Design the green button on a toy robot's chest through which its microphone listens. It fits from inside into a bore of the ABS shell, 11.0 mm at the back and narrowing forwards by 0.6° a side, within a ring of 14 mm outside diameter. With the ring's flat rear face as datum, the ring's front face crosses the bore's axis 7.7 mm ahead, and looks 26° upwards and 12° to the robot's left. The microphone comes in a rubber boot, 8.0 mm across and 3.6 mm long, pushed in from behind; 3 mm behind the datum is free. The button must stay in under an outward pull of 70 N, indoors, and 100,000 are needed a year.

Sound has to get in while the button stays put. I mould it in green ABS, so that it needs no paint and can be cemented to the shell.

A flange 12.4 mm across and 1 mm thick bears on the ring's rear face. An outward pull of 70 N then rests on about 26 mm² of plastic, 2.7 MPa, and the cement only has to resist a push from the front. The body is 10.8 mm across, with the bore's own draft.

The face is a shallow dome of 30 mm radius, tilted like the ring and 0.7 mm proud of it on the axis. Behind it the front is 1.3 mm thick, with a 3.5 × 1.8 mm slot for the sound. A 7 mm chamber joins the slot to the microphone. The boot's seat is 7.92 mm across, a light squeeze that holds and seals it, with a lead-in at the mouth.

The part in CadQuery (millimetres):

```python
"""Chest disc: the button, drawn at its place in the robot, which looks along -y, with its left at +x and up at +z.

The ring's rear face, the datum, is y = -9.3; the bore's axis runs along y through x = 9.8, z = 52.
"""

import math
import cadquery as cq

DRAFT = 1
DEEP_DRAFT = 0.6
CHEST_X, CHEST_Y, CHEST_Z, CHEST_TILT = 9.8, -17.7, 52, (26, 12)
CHEST_D = 10.8
CHEST_DOME = 30
CHEST_BACK = -9.3
BOOT_D = 8
BOOT_H = 3.6


def tan(angle):
    return math.tan(math.radians(angle))


dome = CHEST_DOME
out = cq.Vector(tan(CHEST_TILT[1]), -1, tan(CHEST_TILT[0])).normalized()
centre = cq.Vector(CHEST_X, CHEST_Y, CHEST_Z) - out * dome
depth = CHEST_BACK + 24

# the datum plane, on the bore's axis; its normal points out of the chest, along -y
back = cq.Workplane("XZ", origin=(CHEST_X, CHEST_BACK, CHEST_Z))

button = (
    back.circle(CHEST_D / 2)
    .extrude(depth, taper=DEEP_DRAFT)
    .intersect(cq.Workplane(origin=centre.toTuple()).sphere(dome))
)
flange = back.circle((CHEST_D + 1.6) / 2).extrude(-1)

sound_chamber = (
    back.circle((BOOT_D - 1) / 2)
    .extrude(depth, taper=DRAFT)
    .intersect(cq.Workplane(origin=centre.toTuple()).sphere(dome - 1.3))
)
boot = (
    cq.Workplane("XY", origin=(CHEST_X, CHEST_BACK + 1, CHEST_Z))
    .polyline([(0, 0), (BOOT_D / 2 + 0.3, 0), (BOOT_D / 2 - 0.04, -0.6), (BOOT_D / 2 - 0.04, -BOOT_H), (0, -BOOT_H)])
    .close()
    .revolve(360, (0, 0), (0, 1))
)
slot = back.slot2D(3.5, 1.8).extrude(depth)

result = button.union(flange).cut(sound_chamber).cut(boot).cut(slot)
```
